This bracket carries one thruster of an underwater vehicle on an end plate. Datum: hull axis at the plate's inner face; x sideways, y outward through the plate, z up.
- Plate screws: two M4 at x, z = (-69.3, 28.7) and (-28.7, 69.3), ending 9 mm inside the face. Each comes in a steel sleeve 5.95 across that stands 1.6 proud.
- Thruster face: 32 × 38, centred at (-67.5, -33.0, 49.2). Its normal toward the bracket is (0.789, -0.211, -0.577). Four M3 threads on 24 × 31, the 31 along the thrust. The mounting block behind this face (the shoe) is 9 thick.
- A 6 mm cable lies in that face in a channel 5.6 deep, and must be pinched.
- Thrust: 51 N along (0.577, 0.577, 0.577), 40 N back, on a line through (-100, -7.5, 96).
- Clear the hull, 114 across.
- Fresh and salt water; 80 a year.

The two faces meet at a compound angle. Milled, that costs a tilted set-up for each piece; sintered in PA12 it costs nothing extra, and 80 a year don't pay for a mould.

The thrust line passes 69 mm from the middle of the plate screws, so 51 N makes 3.5 N m. A flat web 10.5 thick runs from the thruster face to the foot. Where two 3.4 screw holes cross it, about 27 mm of width is left: 3,500/(27 × 10.5²/6) = 7.1 MPa. The web's plain face shuts the cable channel and squeezes the cable by 0.4.

The foot is 10 thick, and 12.5 where the web stands on it. Its 5 mm holes take M4 inserts, set 2 deep. The 6.3 recess above each insert receives the sleeve's end, which locates the bracket. It first stops 2 - 1.6 = 0.4 short of the insert, so that the screw, at 1 N m, draws the plastic tight before the sleeve lands on metal. The foot is cut away round the thruster's mounting block.

The model, in CadQuery:

```python
"""Bracket left."""

import math
import cadquery as cq

PLATE_IN = 167.5
HOLE_R, EAR_ANGLE = 75, 22.5                       # hole circle round the hull, and its step
EAR = (HOLE_R * math.cos(math.radians(EAR_ANGLE)), HOLE_R * math.sin(math.radians(EAR_ANGLE)))
CLEAR = {2: 2.4, 2.5: 2.9, 3: 3.4, 4: 4.5, 5: 5.5}
EAR_R = 8
EAR_BORE = 9
SLEEVE_SINTERED = {4: 6.3, 5: 8.3}
DOWEL_L = 2
LIP_AT, CLOCK = (100, 160, 96), 15               # middle of the lip from the hull's middle; turn of the pad
PAD_X = 49
PAD_Z = -23
PAD_L = 38
SHOE_T = 9
SHOE_W = 32
SHOE_HOLES = (24, 31)
BRACKET_T, FOOT_T, ROOT_T, TIP_RECESS = 10.5, 10, 12.5, 1


def polar(r, degrees):
    return r * math.cos(math.radians(degrees)), r * math.sin(math.radians(degrees))


def thruster_plane(sx, sy, sz):
    """The frame of the thruster in that corner, from the hull's middle."""
    nose, inward = cq.Vector(-1, 1, 1).normalized(), cq.Vector(-1, 0, -1).normalized()
    pad = inward * math.cos(math.radians(CLOCK)) + nose.cross(inward) * math.sin(math.radians(CLOCK))
    mirrored = lambda v: cq.Vector(sx * v.x, sy * v.y, sz * v.z)
    return cq.Plane(mirrored(cq.Vector(*LIP_AT)), xDir=mirrored(pad), normal=mirrored(nose))


def make_bracket_right():
    """Its foot lies on y = 0, the plate's inner face, and its origin on the hull's axis."""
    frame = thruster_plane(1, 1, 1)
    origin = frame.toWorldCoords((PAD_X + SHOE_T, 0, PAD_Z)) - cq.Vector(0, PLATE_IN, 0)
    face = cq.Plane(origin, xDir=frame.yDir, normal=frame.xDir)
    w, l = SHOE_W / 2, PAD_L / 2
    ears = [EAR, EAR[::-1]]

    web = (
        cq.Workplane(face)
        .polyline([(w, -l), (w, l), (-8, 48), (-34, 48), (-34, 20), (-w, -l)])
        .close()
        .extrude(BRACKET_T)
        .intersect(cq.Workplane("XZ").rect(400, 400).extrude(200))
    )

    # the foot's outline runs round both ears and a straight outer edge
    mx, my = polar(HOLE_R - 2 + 8, 45)
    dx, dy = polar(15, 135)
    outline = (
        cq.Sketch()
        .arc(ears[0], EAR_R, 0.0, 360.0)
        .arc(ears[1], EAR_R, 0.0, 360.0)
        .segment((mx - dx, my - dy), (mx + dx, my + dy))
        .hull()
    )
    foot = cq.Workplane("XZ").placeSketch(outline).extrude(FOOT_T)

    # the foot is thicker where the web stands on it
    root = (
        cq.Workplane("XZ")
        .center(*polar(EAR[0], 45))
        .slot2D(2 * EAR[1] - EAR_BORE - 2, 2 * EAR_R, -45)
        .extrude(ROOT_T)
    )

    inserts = cq.Workplane("XZ").pushPoints(ears).circle(5 / 2).extrude(FOOT_T + 4)      # for M4 inserts
    sleeves = cq.Workplane("XZ").pushPoints(ears).circle(SLEEVE_SINTERED[4] / 2).extrude(DOWEL_L)
    recesses = (                                            # the screws end in round recesses
        cq.Workplane("XZ")
        .workplane(offset=FOOT_T - TIP_RECESS)
        .pushPoints(ears)
        .circle(EAR_BORE / 2)
        .extrude(TIP_RECESS)
    )
    # the foot gives way to the shoe's corner
    shoe = cq.Workplane(face).rect(SHOE_W + 1, PAD_L + 1).extrude(-SHOE_T)
    shoe_holes = cq.Workplane(face).rarray(*SHOE_HOLES, 2, 2).circle(CLEAR[3] / 2).extrude(BRACKET_T)

    return (
        web.union(foot)
        .union(root)
        .cut(inserts)
        .cut(sleeves)
        .cut(recesses)
        .cut(shoe)
        .cut(shoe_holes)
    )


def make_bracket_left():
    return make_bracket_right().mirror("YZ")


result = make_bracket_left()
```
